Two of a drone's four rotors turn clockwise, seen from above, and need a propeller that lifts 1.4 N in hover and 3.6 N at 27,000 rpm, with 29 mN m at the most. It rests on a motor bell 19.8 mm across, with a pilot 5.84 mm wide and 0.8 mm high in the middle and three M2 × 4 cap screws on a 14.4 mm circle, heads 3.8 mm wide, which must keep 2.5 mm of thread in the bell. Below the bell's top face, the duct is narrowest at 5.0 mm, 83.4 mm across, the bell reaches down to 10.6 mm, and a fixed rim begins at 12.3 mm. Users change it in the field without taking the screws out, and the motor inside needs air, which enters by three 8 mm scallops in the bell's top, centred 8.6 mm from the axis and midway between the screws; 3,000 a year.

At top speed each blade, about 0.7 g at a radius of 24 mm, pulls on the hub with some 130 N. That calls for glass-filled nylon, PA6-GF30, injection moulded with the parting along each blade's camber line.

Three blades reach 80 mm across and leave 1.7 mm to the duct. They are about 18 mm wide at the tip and set at 15° there, steepening to 28° at a radius of 19 mm. They thicken from 1 mm at the tip toward the hub.

The hub is a cap over the bell, clear of it all round. Its 5.8 mm centre hole grips the pilot lightly. Under the screw heads it is 1.5 mm thick, which leaves the 2.5 mm of thread.

Keyholes with 4.1 mm openings let it drop over loosened screws and turn through 40°. The heads then sink into 0.3 mm pockets, so it can't turn back. Three notches in the hub's shoulder let air through.

The model, in CadQuery:

```python
"""Propeller CW. The z axis is the rotor's, pointing up; the bell's top face lies at z = 52."""

import math
import cadquery as cq

CLEAR_2 = 2.3
MOUNT_TOP = 38
RING_D = 19.8
BELL_TOP = 14
PILOT_D = 5.8
PROP_R, HUB_R, HUB_LOW, HUB_TOP, HUB_SEAT = 40, 11.4, 41.5, 53.8, 53.5
BLADE_ROWS = [(8, -4, 42.7, 5, 49.6, 4.6, 2.2), (19, -6.4, 43.1, 6.3, 49.8, 1.9, 0.6), (30, -8.2, 43.9, 7.5, 49.7, 1.3, 0.5), (41, -8.8, 44.8, 8.8, 49.4, 1, 0.5)]
CAMBER, NOSE_LAND = 0.6, 0.3
HUB_SCREW_R, SCREW_LEAD, KEYHOLE_ARC, NOTCH_ANGLE = 7.2, 11, 40, 51


def lean(height, degrees):
    return abs(height) * math.tan(math.radians(degrees))


def polar(r, degrees):
    return r * math.cos(math.radians(degrees)), r * math.sin(math.radians(degrees))


def toward(p, q, distance):
    """The point that lies a distance from p on the way to q."""
    t = distance / math.dist(p, q)
    return p[0] + (q[0] - p[0]) * t, p[1] + (q[1] - p[1]) * t


def turned(profile):
    """An (r, z) outline revolved about the z axis."""
    return cq.Workplane("XZ").polyline(profile).close().revolve(360, (0, 0, 0), (0, 1, 0))


def post(z0, z1, d, draft):
    """A boss or cored hole, d across at z0, that narrows toward z1 (widens, if the draft is negative)."""
    return turned([(0, z0), (d / 2, z0), (d / 2 - lean(z1 - z0, draft), z1), (0, z1)])


def lofted(sections, ruled=True):
    return cq.Workplane(obj=cq.Solid.makeLoft(sections, ruled))


def thrice(tool):
    """Three copies, evenly spaced about the z axis."""
    return cq.Workplane("XY").newObject([tool.val().rotate(cq.Vector(0, 0, 0), cq.Vector(0, 0, 1), angle) for angle in (0, 120, 240)])


def blade_section(x, y0, z0, y1, z1, thick, land):
    """An aerofoil: a round nose, thickest at a third of the chord, and a thin trailing edge that flares into the hub."""
    y, z, bulge = (y0 + y1) / 2, (z0 + z1) / 2 + CAMBER * 9 / 4, (thick - (land + NOSE_LAND) / 8) * 2 / 3
    return (
        cq.Workplane("YZ", origin=(x, 0, 0))
        .moveTo(y1, z1 + NOSE_LAND / 2)
        .bezier([(y1, z1 + bulge), (y, z + bulge), (y0, z0 + land / 2)], includeCurrent=True)
        .lineTo(y0, z0 - land / 2)
        .bezier([(y, z - bulge), (y1, z1 - bulge), (y1, z1 - NOSE_LAND / 2)], includeCurrent=True)
        .close()
        .val()
    )


def under_blade():
    """What lies below the middle of a blade; there the hub's wall leans the other way."""
    sections = []
    for x, y0, z0, y1, z1, *_ in BLADE_ROWS:
        sections.append(
            cq.Workplane("YZ", origin=(x, 0, 0))
            .moveTo(y0, z0)
            .threePointArc(((y0 + y1) / 2, (z0 + z1) / 2 + CAMBER), (y1, z1))
            .lineTo(y1 + 0.5, z1 - 0.1)
            .lineTo(y1 + 1.1, HUB_LOW - 1)
            .lineTo(y0 - 0.7, HUB_LOW - 1)
            .lineTo(y0 - 0.4, z0 - 0.1)
            .close()
            .val()
        )
    return lofted(sections, ruled=False)


def notch_section(tip, half_width, blend, z):
    """A triangle that points at the axis, its tip blended."""
    corner, right, left = (tip, 0), (13, -half_width), (13, half_width)
    return (
        cq.Workplane("XY", origin=(0, 0, z))
        .moveTo(*toward(corner, left, blend))
        .bezier([corner, toward(corner, right, blend)], includeCurrent=True)
        .lineTo(*right)
        .lineTo(*left)
        .close()
        .val()
    )


def hub_notch():
    """A cooling notch in the hub's shoulder."""
    return lofted([
        notch_section(6.8, 3.4, 2.4, HUB_TOP - 4.6),
        notch_section(5.8, 5.6, 2.6, HUB_TOP - 3.2),
        notch_section(5.5, 6, 2.6, HUB_TOP + 1),
    ]).rotate((0, 0, 0), (0, 0, 1), NOTCH_ANGLE)


bell = MOUNT_TOP + BELL_TOP
flare = HUB_R + 0.3

prop = (
    cq.Workplane("XZ")
    .moveTo(0, HUB_LOW)
    .lineTo(flare, HUB_LOW)
    .lineTo(*toward((HUB_R, HUB_TOP), (flare, HUB_LOW), 1.5))
    .bezier([(HUB_R, HUB_TOP), (HUB_R - 1.5, HUB_TOP)], includeCurrent=True)
    .lineTo(0, HUB_TOP)
    .close()
    .revolve(360, (0, 0, 0), (0, 1, 0))
)

blade = lofted([blade_section(*row) for row in BLADE_ROWS], ruled=False).intersect(post(35, 60, 2 * PROP_R, 0))
root = post(HUB_LOW, HUB_TOP, 2 * flare + 0.16, -0.7).intersect(under_blade())
prop = prop.union(thrice(blade)).union(thrice(root))
prop = prop.cut(post(bell, HUB_LOW - 1, RING_D + 0.12, -0.8))

inner, outer = HUB_SCREW_R - CLEAR_2 / 2, HUB_SCREW_R + CLEAR_2 / 2
keyhole = (
    cq.Workplane("XY", origin=(0, 0, bell))
    .moveTo(inner, 0)
    .threePointArc((HUB_SCREW_R, CLEAR_2 / 2), (outer, 0))
    .threePointArc(polar(outer, -KEYHOLE_ARC / 2), polar(outer, -KEYHOLE_ARC))
    .lineTo(*polar(inner, -KEYHOLE_ARC))
    .threePointArc(polar(inner, -KEYHOLE_ARC / 2), (inner, 0))
    .close()
    .extrude(3)
    .moveTo(*polar(HUB_SCREW_R, -KEYHOLE_ARC))
    .circle(2.05)
    .extrude(3)
    .rotate((0, 0, 0), (0, 0, 1), SCREW_LEAD)
)
prop = prop.cut(thrice(keyhole))

centre = HUB_TOP + 1
prop = prop.cut(turned([(0, bell), (PILOT_D / 2 + 0.2, bell), (PILOT_D / 2, bell + 0.2), (PILOT_D / 2, centre), (0, centre)]))

screw_seats = (
    cq.Workplane("XY", origin=(0, 0, HUB_SEAT))
    .pushPoints([polar(HUB_SCREW_R, SCREW_LEAD + 120 * k) for k in range(3)])
    .circle(4.1 / 2)
    .extrude(HUB_TOP + 1 - HUB_SEAT)
)
prop = prop.cut(screw_seats)
prop = prop.cut(thrice(hub_notch()))

result = prop.mirror("XZ")
```
